In an exoskeleton's joint, the rotor shaft is located endways by one thin ball bearing. Something has to carry the clamping force from the reducer's wave generator to that bearing's inner ring.

- The shaft's journal is 35.01 mm. It ends 2.9 mm beyond the inner ring's face.
- The wave generator is drawn toward the shaft's end by four M3 screws, about 1.5 kN each. It must clamp the ring, and not the shaft.
- On the ring's other side the shaft has a 37.6 mm shoulder.
- A fixed plate with a 41.5 mm hole surrounds the place, and must not be touched.
- The shaft turns at 3,500 rpm in grease, with 100 N of thrust.
- Yearly need: 200.

The part is a plain ring, 3.1 mm long. That is 0.2 mm more than the journal offers beside a bearing of full width, so there the wave generator meets the ring first and the screws clamp the bearing.

The narrowest bearing sets that length. A bearing of normal class may be up to 0.12 mm under its 5 mm width; the journal then ends 3.02 mm beyond the inner ring's face. With a ring of 3.0 mm the wave generator would land on the shaft, and the inner ring would be left 0.02 mm loose; one of 3.1 mm still stands 0.08 mm proud. The added 0.1 mm moves the wave generator outward by less than a bearing's width may vary.

Its outside is 37.6 mm, the same as the shaft's shoulder, so the inner ring is held alike on both faces. That leaves 1.95 mm to the fixed plate. The bore of 35.05 mm slips over the journal.

The wall is only 1.3 mm, but 6 kN on 145 mm² is 41 MPa, which is low for 42CrMo4. Steel also keeps its length under the preload.

It is turned, and the end that was parted off is ground, because a tilted face would cock the thin bearing ring. An oil film is enough protection in the grease room.

The model, in CadQuery:

```python
"""Rotor spacer. The wave generator's screws clamp the web bearing's inner ring between it and the shaft's shoulder."""

import cadquery as cq

WEB = (-1, 4)
WAVE_Z = (5, 11)
WEB_BEARING = (35, 44, 5)
RETAINER_T = 2
ABUTMENT = 37.6
SPACER_PLAY = 0.05
SPACER_EXTRA = 0.1  # so that it stands proud of the shaft beside the narrowest bearing too

RETAINER_Z = WEB[1] - RETAINER_T

result = (
    cq.Workplane("XY")
    .circle(ABUTMENT / 2)
    .circle((WEB_BEARING[0] + SPACER_PLAY) / 2)
    .extrude(WAVE_Z[0] - RETAINER_Z + SPACER_EXTRA)
)
```
